Background: a robot's wrist is a fork round a tilting head. The fork's left side must come off, so that the head can be put in.

Datum: the tilt axis, on the plane where this side meets the wrist body; outward is left.
- Wrist body: M4 threads 94, 154 and 196 mm behind the axis, at heights of ±44, ±45 and ±41 mm; 4 mm pins 110 mm behind it at ±45.5 mm. An upright step 216 mm behind the axis, where this side ends.
- Reducer output on the axis, 11.5 mm out: 36 mm diameter, eight M5 on 27 mm, one 3 mm pin at radius 15 mm. The reducer's 62 mm housing turns with the head and reaches 8.5 mm out.
- Lip seal 72 × 5 mm, flush with the plane.
- A shaft's end bearing, 13 × 4 mm, from 12.5 to 16.5 mm out.
- Access to the shaft's end from outside, closed by a lid.
- A fixing for a powder hose.
- Peak torque 37 Nm, with a 7 kg tool on the head.
- IP65; the outside continues the body's rounded skin.
- 200 a year.

The piece is a curved shell with one precise joint in it, so it is sand-cast in A356 and milled from both sides. The wall is 5 mm, but only 2 mm beside the screws' pockets. From 102 mm behind the axis forward the piece is solid, up to 26 mm thick, so the foundry must feed it there.

All that matters sits on the tilt axis. From inside come a 72 mm seat for the seal and a 36 mm pilot, 2.5 mm deep, that centres the reducer. A 5 mm web takes the eight M5 screws, and the reducer's pin stands in a slot that points at the axis, so it clocks without fighting the pilot. From outside, a 66 mm recess gives room for the screws' heads. The end bearing's seat, with 0.02 mm of play, is bored into the web from there. Sixteen M3 threads hold the lid.

Six M4 screws pull the side to the body, with heads in pockets that open to the edge. Of the two 4 mm pins one has a round hole and the other a slot toward it, so that pin spacing need not be exact.

Two M5 threads in spot-faced pockets take a hose clip.

CAD program (CadQuery, mm):

```python
"""Wrist side. x points forward, y left (outward), z up. The tilt axis, A5, lies at x = 420, z = 0; the plane where this side meets the wrist body at y = 32."""

import math
import cadquery as cq

FOREARM_L = 420  # from the elbow's axis, at x = 0, to the tilt axis
ON_A5 = (FOREARM_L, 0)
DRAFT = math.tan(math.radians(1.3))
LEAD_IN = 0.6
PUSH_FIT = 0.02  # play of the wrist bearings' outer rings, which slide in by hand with a weak retaining compound
OUT_PILOT = 2.5  # how deep a reducer's output sits in its pilot
DOWEL_TRAVEL, DOWEL_PLAY = 0.3, 0.02  # how far a dowel may lie off along its slot, either way; the slot's width over the nominal size, half of which an m6 pin takes up
PITCH = {4: 0.7, 5: 0.8}
CLEAR = {4: 4.5, 5: 5.5}
COUNTERBORE = {4: 8}


def ring(pcd, count, first=0, centre=(0, 0)):
    return [(centre[0] + pcd / 2 * math.cos(a), centre[1] + pcd / 2 * math.sin(a)) for a in (math.radians(first + 360 * k / count) for k in range(count))]


def both(points):
    """The points and their mirror images in the second coordinate."""
    return [(a, side * b) for a, b in points for side in (1, -1)]


CUP_17_D, CUP_17_LENGTH = 62, 26.5
CUP_17_OUT_D, CUP_17_OUT_PCD, CUP_17_OUT_SCREW = 36, 27, 5
CUP_17_DOWEL_D, CUP_17_DOWEL_PCD = 3, 30
UNIT_BORE = 11
HOLLOW_20_OUT = 19
B695_D, B695_WIDTH = 13, 4
A5_LEFT_SEAL_D, A5_LEFT_SEAL_WIDTH = 72, 5

NOSE_X = 162
A4_OUT = NOSE_X + HOLLOW_20_OUT
WRIST_X, WRIST_WALL, WRIST_END_R = A4_OUT - OUT_PILOT, 5, 44
# x, the extent along z, the extent along -y, the exponents of the two halves, the parting level
WRIST_ROWS = [
    (WRIST_X - 4, -52, 52, -52, 52, (2, 2), 0),
    (215, -53, 53, -55, 55, (2.9, 2.8), 0),
    (255, -54, 54, -57, 60, (4.8, 3.8), 0),
    (320, -54, 54, -58, 61, (5.5, 4), 0),
    (375, -49, 49, -57, 61, (6, 4.5), 0),
    (FOREARM_L + WRIST_END_R, -WRIST_END_R, WRIST_END_R, -56, 60, (6.5, 6), 0),
]
WRIST_FORK_X, WRIST_FORK_Y = 324, 32
SIDE_X, SIDE_GRIP = 204, 8  # where the bolted left side starts
WRIST_SIDE_SCREWS = [(224, 41), (266, 45), (326, 44)]  # and their mirror images
WRIST_DOWEL = (310, 45.5)  # and its mirror image, which sits in a slot
WRIST_DOWEL_D, WRIST_DOWEL_DEPTH = 4, 7
LOAD_THREADS, LOAD_Y, LOAD_SPOT = both([(363, 12)]), 54, 11  # two M5 in pockets, for a hose clip
A5_Y = 17  # seat of the A5 reducer in the head
A5_OUT, A5_WEB = A5_Y + CUP_17_LENGTH, 5
A5_POCKET = [(A5_LEFT_SEAL_D, WRIST_FORK_Y + A5_LEFT_SEAL_WIDTH), (CUP_17_D + 2, A5_OUT - OUT_PILOT), (CUP_17_OUT_D, A5_OUT)]
A5_FACE = A5_OUT + A5_WEB
A5_RECESS = [(66, A5_FACE)]
END_BEARING_Y = A5_FACE - B695_WIDTH  # the bearing that locates the A5 shaft, between a shoulder and the cap
END_BEARING_SEAT = [(B695_D + PUSH_FIT, END_BEARING_Y)]
A5_OUT_SCREWS = ring(CUP_17_OUT_PCD, 8, 22.5, ON_A5)
WRIST_CAP_PCD = 55
WRIST_CAP_SCREWS = ring(WRIST_CAP_PCD, 16, 0, ON_A5)


def section(x, y0, y1, z0, z1, n, mid, slope):
    """The outline across X at x. n: 2 an ellipse, 6 nearly square, (above, below). Both halves lean in from mid by slope, the draft."""
    y, half, edges = (y0 + y1) / 2, (y1 - y0) / 2, []
    for high, power in zip((z1 - mid, z0 - mid), n):
        lean = min(slope * abs(high), 0.6 * half)
        fine = []
        for k in range(401):
            t = k * math.pi / 400
            rise = abs(math.sin(t)) ** (2 / power) if 0 < k < 400 else 0
            reach = math.copysign(abs(math.cos(t)) ** (2 / power), math.cos(t))
            fine.append(cq.Vector(x, -(mid + high * rise), y + (half - lean * rise) * reach))
        run = [0]
        for a, b in zip(fine, fine[1:]):
            run.append(run[-1] + (b - a).Length)
        points = [fine[0]]
        for k in range(1, 12):
            s = run[-1] * k / 12
            i = next(j for j in range(400) if run[j + 1] > s)
            points.append(fine[i] + (fine[i + 1] - fine[i]) * ((s - run[i]) / (run[i + 1] - run[i])))
        points.append(fine[-1])
        ways = [cq.Vector(0, -way * high, -lean).normalized() * (run[-1] / 12) for way in (1, -1)]
        edges.append(cq.Edge.makeSpline(points, tangents=ways, parameters=list(range(13)), scale=False))
    return cq.Wire.assembleEdges(edges)


def rounded(row, depth):
    """Rows that close an end over depth, as a barrel about the pull."""
    x, y0, y1, z0, z1, n, mid = row
    y, out = (y0 + y1) / 2, []
    for f in (0.12, 0.2, 0.3, 0.4, 0.5, 0.6, 0.7, 0.8, 0.87, 0.93, 0.97, 0.99, 1):
        fz = 1 - (1 - f) ** 4 * 0.6
        out.append((x + depth * (1 - math.sqrt(1 - f * f)), y + (y0 - y) * f, y + (y1 - y) * f, mid + (z0 - mid) * fz, mid + (z1 - mid) * fz, n, mid))
    return out


def even(rows):
    """Rows at even steps, on curves that pass through the given ones and never overshoot them."""
    flat = [(*r[:5], *r[5], r[6]) for r in rows]
    steps = [math.hypot(b[0] - a[0], max(abs(v - u) for u, v in zip(a[1:5], b[1:5]))) for a, b in zip(flat, flat[1:])]
    rates = [[(v - u) / h for u, v in zip(a, b)] for a, b, h in zip(flat, flat[1:], steps)]
    slopes = [rates[0], *([2 * p * q / (p + q) if p * q > 0 else 0 for p, q in zip(a, b)] for a, b in zip(rates, rates[1:])), rates[-1]]
    out, count = [], 24
    for i in range(count):
        s, k = i * sum(steps) / (count - 1), 0
        while k < len(steps) - 1 and s > steps[k]:
            s, k = s - steps[k], k + 1
        t, h = s / steps[k], steps[k]
        r = [
            (1 + 2 * t) * (1 - t) ** 2 * a + t * (1 - t) ** 2 * h * p + t * t * (3 - 2 * t) * b + t * t * (t - 1) * h * q
            for a, b, p, q in zip(flat[k], flat[k + 1], slopes[k], slopes[k + 1])
        ]
        out.append((*r[:5], (r[5], r[6]), r[7]))
    return out


def body(rows, depth, wall=0):
    """A smooth solid along X through rows, drafted along Y, its front end closed over depth. With wall: the room inside."""
    if wall:

        def slope(k, i):
            a, b = rows[max(k - 1, 0)], rows[min(k + 1, len(rows) - 1)]
            return (b[i] - a[i]) / (b[0] - a[0])

        inner = [(r[0], *(r[i] + wall * math.hypot(1, slope(k, i)) * (1 if i % 2 else -1) for i in range(1, 5)), *r[5:]) for k, r in enumerate(rows)]
    else:
        inner = rows
    last = (inner[-1][0] - wall, *inner[-1][1:])
    smooth = even(inner[:-1] + rounded(last, wall - depth)[::-1])
    near = [(smooth[max(k - 1, 0)], smooth[min(k + 1, len(smooth) - 1)]) for k in range(len(smooth))]
    steep = [min(math.hypot(1, max(abs(b[1] - a[1]), abs(b[2] - a[2])) / (b[0] - a[0])), 4) for a, b in near]
    return cq.Workplane(obj=cq.Solid.makeLoft([section(*r, DRAFT * s) for r, s in zip(smooth, steep)]))


def block(x, y):
    """All that lies between the given limits."""
    return cq.Workplane("XY").box(x[1] - x[0], y[1] - y[0], 200, centered=(False, False, True)).translate((x[0], y[0], 0))


def turned(profile, centre):
    """A solid of revolution along Y through corners (diameter, level along the axis)."""
    return (
        cq.Workplane("XY", origin=(centre[0], 0, centre[1]))
        .polyline([(d / 2, y) for d, y in profile])
        .close()
        .revolve(360, (0, 0, 0), (0, 1, 0))
    )


def counterbore(mouth, steps):
    """The room of a stepped bore on A5, with a lead-in at each step."""
    top, profile = mouth, [(0, mouth)]
    for d, floor in steps:
        profile += [(d + 2 * LEAD_IN, top), (d, top + math.copysign(LEAD_IN, floor - top)), (d, floor)]
        top = floor
    return turned(profile + [(0, top)], ON_A5)


def drilled(points, d, y0, y1):
    """Plain holes, or threads that go right through, from y0 to y1."""
    return cq.Workplane("XZ", origin=(0, y0, 0)).pushPoints(points).circle(d / 2).extrude(y0 - y1)


def to_rim(points, width, y0, y1):
    """Slots that reach from the points and their mirror images out to the rim."""
    return (
        cq.Workplane("XZ", origin=(0, y0, 0))
        .pushPoints(both([(x, z + 12) for x, z in points]))
        .slot2D(24 + width, width, 90)
        .extrude(y0 - y1)
    )


def clocked(point, d, y, depth, angle):
    """A dowel's slot."""
    width = d + DOWEL_PLAY
    return cq.Workplane("XZ", origin=(point[0], y, point[1])).slot2D(2 * DOWEL_TRAVEL + width, width, angle).extrude(-depth)


def tapped(point, m, y, depth):
    """A blind thread, with the tap drill's run-out."""
    core, end = m - PITCH[m], depth + 2 * PITCH[m]
    return turned([(0, y + 2), (m, y + 2), (m, y - depth), (core, y - depth), (core, y - end), (0, y - end - 0.18 * core)], point)


def pinned(point, d, y, depth):
    """A blind, reamed dowel hole."""
    return turned([(0, y - 1), (d, y - 1), (d, y + depth), (0, y + depth + 0.18 * d)], point)


# the room inside, less the solid corners round the screws and dowels
wrist_room = (
    body(WRIST_ROWS, WRIST_END_R, WRIST_WALL)
    .intersect(block((SIDE_X + 5, WRIST_FORK_X - 6), (WRIST_FORK_Y - 10, 80)))
    .cut(to_rim(WRIST_SIDE_SCREWS + [WRIST_DOWEL], 12, WRIST_FORK_Y - 15, WRIST_FORK_Y + 45))
)

side = (
    body(WRIST_ROWS, WRIST_END_R)
    .intersect(block((SIDE_X + 0.2, 500), (WRIST_FORK_Y, 80)))
    .cut(wrist_room)
    .cut(counterbore(WRIST_FORK_Y, A5_POCKET))
    .cut(counterbore(58, A5_RECESS))
    .cut(counterbore(A5_FACE, END_BEARING_SEAT))
)

# screws and dowels to the wrist body
side = (
    side.cut(to_rim(WRIST_SIDE_SCREWS, COUNTERBORE[4], WRIST_FORK_Y + SIDE_GRIP, WRIST_FORK_Y + SIDE_GRIP + 45))
    .cut(drilled(both(WRIST_SIDE_SCREWS), CLEAR[4], WRIST_FORK_Y, WRIST_FORK_Y + SIDE_GRIP))
    .cut(pinned(WRIST_DOWEL, WRIST_DOWEL_D, WRIST_FORK_Y, WRIST_DOWEL_DEPTH))
    .cut(clocked((WRIST_DOWEL[0], -WRIST_DOWEL[1]), WRIST_DOWEL_D, WRIST_FORK_Y, WRIST_DOWEL_DEPTH, 90))
)

# the web on the A5 reducer's output
side = (
    side.cut(drilled([ON_A5], UNIT_BORE, END_BEARING_Y, A5_OUT))
    .cut(drilled(A5_OUT_SCREWS, CLEAR[CUP_17_OUT_SCREW], A5_FACE, A5_OUT))
    .cut(clocked((FOREARM_L + CUP_17_DOWEL_PCD / 2, 0), CUP_17_DOWEL_D, A5_OUT, A5_WEB, 0))
    .cut(drilled(WRIST_CAP_SCREWS, 3, A5_FACE, A5_OUT - OUT_PILOT))
)

side = side.cut(drilled(LOAD_THREADS, LOAD_SPOT, LOAD_Y + 9, LOAD_Y))
for point in LOAD_THREADS:
    side = side.cut(tapped(point, 5, LOAD_Y, 10))

result = side
```
